We need the fixed upper skin of a drone's fuselage, behind a removable nose cover. Measure x aft from the nose and z up from the wing's chord plane, where this skin meets the lower shell.

It runs from the cover's edge, at x 624 on the seam and leaning 10° forward toward the top, to a firewall that ends at x 1470. Frames set its outside lines, half width / height: 180 / 70 at x 620, 182 / 54 at 800, 180 / 57 at 1000, 164 / 69 at 1200, 136 / 78 at 1380, 112 / 79 at 1500. The wing roots, with nose at x 810, chord 390, thickness 14% and camber 2%, face it across a 1 mm gap at y ±220.

It carries two antennas with 8 mm studs on the centreline at x 672 and 959, two switches with 7 mm necks at y -134, x 716 and 742, and a grommet with a 13.8 mm neck on each flank at x 1429, z 16. A service hatch spans x 1221 to 1420, ±115 wide in front and ±103 behind. Air load is 750 Pa, in full sun. Sixty a year.

This is a large, shallow, doubly curved cover with light loads, so it is thermoformed from polycarbonate with a 1.5 mm wall. Its widest line lies on the seam and the sides lean in by 2°, which lets it off a simple tool.

The upper halves of the wing root fairings belong to the same forming. They swell a little toward the body, and a 3 mm radius rounds the corner where they meet it.

The front edge is routed at the cover's 10° lean, so both edges lie parallel. The hatch opening is 0.5 mm larger all round than its hatch, with 20.5 mm corner radii that keep cracks from starting there. Antennas get 8.5 mm holes. Switches and grommets get 0.2 mm of play. Pale paint shields the plastic from sunlight.

The part in build123d (millimetres):

```python
"""Back shell."""

import math
from bisect import bisect
from functools import cache
from itertools import accumulate
from build123d import *

SIDES = (-1, 1)  # left, right
SEAM = 0.09  # each skin stops this far from its parting plane
SLIP = 0.2
DRAFT, OVERRUN = 2, 3  # a half body leans in by DRAFT, and starts OVERRUN beyond its parting plane
ROOT_Y = 220
ROOT_NOSE = 810
ROOT_CHORD = 390
WING_FOIL = (0.14, 0.02)
SKIN, EDGE = 1.0, 0.3  # a trailing edge is 2 x (skin + EDGE) thick
FAIRING = [(110, 40, 190), (140, 24, 112), (170, 11, 46), (195, 4, 13), (ROOT_Y, 2, 2), (ROOT_Y + 25, 2, 2)]
SPAR_X = 950
REAR_SPAR_X = 1095
HULL = [(0, 2, -113, -107, 2), (4, 12, -129, -99, 2), (12, 22, -144, -88, 2.1), (30, 38, -162, -65, 2.3), (80, 68, -180, -22, 2.5), (160, 104, -194, 28, 2.6),
        (260, 136, -200, 66, 2.6), (380, 160, -200, 86, 2.6), (500, 174, -195, 82, 2.6), (620, 180, -187, 70, 2.6), (800, 182, -176, 54, 2.6),
        (1000, 180, -168, 57, 2.6), (1200, 164, -155, 69, 2.6), (1380, 136, -128, 78, 2.6), (1500, 112, -104, 79, 2.6), (1580, 95, -87, 79, 2.6)]
HULL_WALL, HULL_END, BLEND_R, BLEND_X = 1.5, 1470, 3, (806, 1262)
COVER_END = 624
COVER_SLOPE = 10
HATCHES = {"rear": (1, (1221, 1420), (115, 103)), "camera": (-1, (438, 584), (62, 62)), "power": (-1, (668, 774), (114, 114)), "tank": (-1, (799, 1115), (124, 124))}
HATCH_R = 20
HATCH_GAP = 0.5
ANTENNA_X = (672, 959)
ANTENNA_STUD = 8
SWITCHES = [(716, -134), (742, -134)]
SWITCH_NECK = 7
GROMMET_X, GROMMET_Z, GROMMET_NECK = 1429, 16, 13.8


def sin(degrees):
    return math.sin(math.radians(degrees))


def cos(degrees):
    return math.cos(math.radians(degrees))


def tan(degrees):
    return math.tan(math.radians(degrees))


def block(x0, x1, y0, y1, z0, z1):
    return Solid.make_box(abs(x1 - x0), abs(y1 - y0), abs(z1 - z0), Plane((min(x0, x1), min(y0, y1), min(z0, z1))))


def rod(d, a, b):
    a, b = Vector(a), Vector(b)
    return Solid.make_cylinder(d / 2, (b - a).length, Plane(a, z_dir=b - a))


def bore(place, d, depth=6):
    """A hole along a place's z, so far to each side."""
    return place * Rot(0, 0, 90) * rod(d, (0, 0, -depth), (0, 0, depth))


def spline(points, **more):
    return Edge.make_spline([Vector(p) for p in points], parameters=list(range(len(points) + bool(more.get("periodic")))), **more)


def closed(curve):
    return Wire([curve, Edge.make_line(curve @ 1, curve @ 0)])


def blend(rows, count, grade=1.0):
    """Rows at gentle steps, on curves that pass through the given ones and never overshoot them."""
    steps = [math.hypot(b[0] - a[0], max(abs(v - u) for u, v in zip(a[1:4], b[1:4]))) for a, b in zip(rows, rows[1:])]
    rates = [[(v - u) / h for u, v in zip(a, b)] for a, b, h in zip(rows, rows[1:], steps)]
    slopes = [rates[0], *([2 * p * q / (p + q) if p * q > 0 else 0 for p, q in zip(a, b)] for a, b in zip(rates, rates[1:])), rates[-1]]
    run, out = [0, *accumulate(steps)], []
    for i in range(count):
        s = run[-1] * (i / (count - 1)) ** grade
        k = min(bisect(run, s) - 1, len(steps) - 1)
        t, h = (s - run[k]) / steps[k], steps[k]
        out.append([(1 + 2 * t) * (1 - t) ** 2 * a + t * (1 - t) ** 2 * h * p + t * t * (3 - 2 * t) * b + t * t * (t - 1) * h * q
                    for a, b, p, q in zip(rows[k], rows[k + 1], slopes[k], slopes[k + 1])])
    return out


def inset_rows(rows, inset):
    """The rows of the surface that lies so far inside."""
    out = []
    for k, (x, half, low, high, n) in enumerate(rows):
        a, b = rows[max(k - 1, 0)], rows[min(k + 1, len(rows) - 1)]
        slopes = [way * (b[i] - a[i]) / (b[0] - a[0]) for i, way in ((1, 1), (2, -1), (3, 1))]
        shift = inset * math.sin(sum(map(math.atan, slopes)) / 3)
        less = [inset * math.hypot(1, m) - m * shift for m in slopes]
        out.append((x + shift, half - less[0], low + less[1], high - less[2], n))
    return out


def seam_z(x):
    """Height of the fuselage's parting line, which is also its widest line."""
    return min(x - COVER_END, 0) * tan(COVER_SLOPE)


@cache
def hull_rows(inset=0.0, count=46):
    return [(*row, seam_z(row[0])) for row in inset_rows(blend(HULL, count, 1.5), inset)]


def row_at(rows, x):
    k = bisect([row[0] for row in rows], x)
    share = (x - rows[k - 1][0]) / (rows[k][0] - rows[k - 1][0])
    return [u + (v - u) * share for u, v in zip(rows[k - 1], rows[k])]


def arch(row, side, count=14):
    """Half a section, from beyond the parting line over the top (side 1) or the bottom (side -1)."""
    x, half, low, high, n, mid = row
    foot = mid - side * OVERRUN
    rise = (high if side > 0 else low) - foot
    lean = min(tan(DRAFT) * abs(rise), half / 2)
    ups = [(cos(k * 0.9), sin(k * 0.9) ** (2 / n) if 0 < k < 200 else 0) for k in range(201)]
    fine = [((half - lean * up) * math.copysign(abs(out) ** (2 / n), out), foot + rise * up) for out, up in ups]
    run = [0, *accumulate(map(math.dist, fine, fine[1:]))]
    rows = [(s, *p) for s, p in zip(run, fine)]
    points = [fine[0], *(row_at(rows, run[-1] * k / count)[1:] for k in range(1, count)), fine[-1]]
    return spline([(x, y, z) for y, z in points], tangents=[Vector(0, -lean, way * rise).normalized() * run[-1] / count for way in (1, -1)], scale=False)


def half_body(rows, side):
    return Solid.make_loft([closed(arch(row, side)) for row in rows])


@cache
def hull(side, inset=0.0):
    return half_body(hull_rows(inset), side)


def hull_side(side, gap=SEAM, end=HULL_END, half=ROOT_Y):
    """All that lies above or below the fuselage's parting line."""
    line = [(-20, seam_z(-20) + side * gap), (COVER_END, side * gap), (end, side * gap), (end, side * 300), (-20, side * 300)]
    return Solid.extrude(Face(Wire.make_polygon([(x, -half, z) for x, z in line])), (0, 2 * half, 0))


@cache
def on_hull(side, start, way):
    """The place where a line from outside meets the fuselage, with z along its normal."""
    hits = hull(side).find_intersection_points(Axis(start, way))
    point, normal = min(hits, key=lambda hit: (hit[0] - Vector(start)).length)
    return Plane(point, z_dir=normal, x_dir=normal.cross(Vector(1, 0, 0)).cross(normal)).location


def on_back(x, y):
    return on_hull(1, (x, y, 200), (0, 0, -1))


def on_flank(x, side, z):
    return on_hull(1, (x, side * 300, z), (0, -side, 0))


def foil_point(u, chord, foil, skin=SKIN, inset=0.0):
    """(x, z) on an aerofoil: u is -1 under the trailing edge, 0 at the nose and 1 over the trailing edge."""
    def on(u):
        s = u * u
        half = 5 * foil[0] * chord * (0.2969 * abs(u) - 0.126 * s - 0.3516 * s ** 2 + 0.2843 * s ** 3 - 0.1036 * s ** 4) + (skin + EDGE) * s
        return s * (chord - skin), math.copysign(half, u) + 4 * foil[1] * chord * s * (1 - s) * (1.2 - 0.45 * s)
    (x, z), (x0, z0), (x1, z1) = on(u), on(u - 1e-4), on(u + 1e-4)
    step = math.hypot(x1 - x0, z1 - z0)
    return x + inset * (z1 - z0) / step, z - inset * (x1 - x0) / step


def shares(stop):
    return [math.sqrt(stop) * k / 14 for k in range(-14, 15)]


def foil_wire(nose, chord, foil, skin=SKIN, inset=0.0, stop=1.0):
    """An aerofoil in the XZ plane with its nose at x = nose; a hollow one ends at the share stop of the chord."""
    points = [(nose + x, 0, z) for x, z in (foil_point(u, chord, foil, skin, inset) for u in shares(stop))]
    if inset:
        return closed(spline(points))
    return Wire([spline(points), spline([points[-1], (nose + chord, 0, 0), points[0]])])


def fairing_section(before, behind):
    """Leading edge, chord and aerofoil of the root fairing, which swells a little toward the fuselage."""
    chord = ROOT_CHORD + before + behind
    return ROOT_NOSE - before, chord, [v * (ROOT_CHORD + 3 * before) / chord for v in WING_FOIL]


@cache
def fairing(side, inset=0.0):
    return Solid.make_loft([Pos(0, side * y, 0) * foil_wire(*fairing_section(*more), HULL_WALL, inset) for y, *more in FAIRING])


COVER = Pos(COVER_END, 0, 0) * Rot(0, -COVER_SLOPE, 0)  # the nose cover's frame: x along its seam, z up its rear edge


def blend_roots(body, inset=0.0):
    """Rounds the corners where the root fairings leave the fuselage."""
    room = block(*BLEND_X, -300, 300, -300, 300)
    middle = body & room
    roots = [edge for edge in middle.edges() for at in [edge @ 0.5] if FAIRING[0][0] < abs(at.Y) < ROOT_Y - 1 and SPAR_X < at.X < REAR_SPAR_X and abs(at.Z) > 5]
    return middle.fillet(BLEND_R + inset, roots) + list((body - room).solids())


def shell_half(side):
    """The fuselage with both root fairings, on one side of the parting line."""
    outer, inner = (blend_roots((hull(side, inset) & room) + [fairing(s, inset) & room for s in SIDES], inset)
                    for inset, room in ((0.0, hull_side(side)), (HULL_WALL, hull_side(side, 0, HULL_END + 5, ROOT_Y + 5))))
    return outer - inner


def hatch_outline(name, grow=0.0):
    face, (x0, x1), (front, rear) = HATCHES[name]
    outline = Wire.make_polygon([(x0 - grow, -front - grow), (x1 + grow, -rear - grow), (x1 + grow, rear + grow), (x0 - grow, front + grow)])
    return Face(outline).fillet_2d(HATCH_R + grow, outline.vertices())


def hatch_prism(name, grow=0.0):
    return Solid.extrude(Pos(0, 0, 25 if HATCHES[name][0] > 0 else -200) * hatch_outline(name, grow), (0, 0, 90))


def back_holes():
    """Place and diameter of the holes for antennas, switches and grommets."""
    return [*((on_back(x, 0), ANTENNA_STUD + 0.5) for x in ANTENNA_X), *((on_back(*at), SWITCH_NECK + SLIP) for at in SWITCHES),
            *((on_flank(GROMMET_X, s, GROMMET_Z), GROMMET_NECK + SLIP) for s in SIDES)]


@cache
def make_back_shell():
    with BuildPart() as shell:
        add(shell_half(1))
        add(COVER * block(-800, 0, -300, 300, -100, 300), mode=Mode.SUBTRACT)
        add(hatch_prism("rear", HATCH_GAP), mode=Mode.SUBTRACT)
        add([bore(place, d) for place, d in back_holes()], mode=Mode.SUBTRACT)
    return shell.part


result = make_back_shell()
```
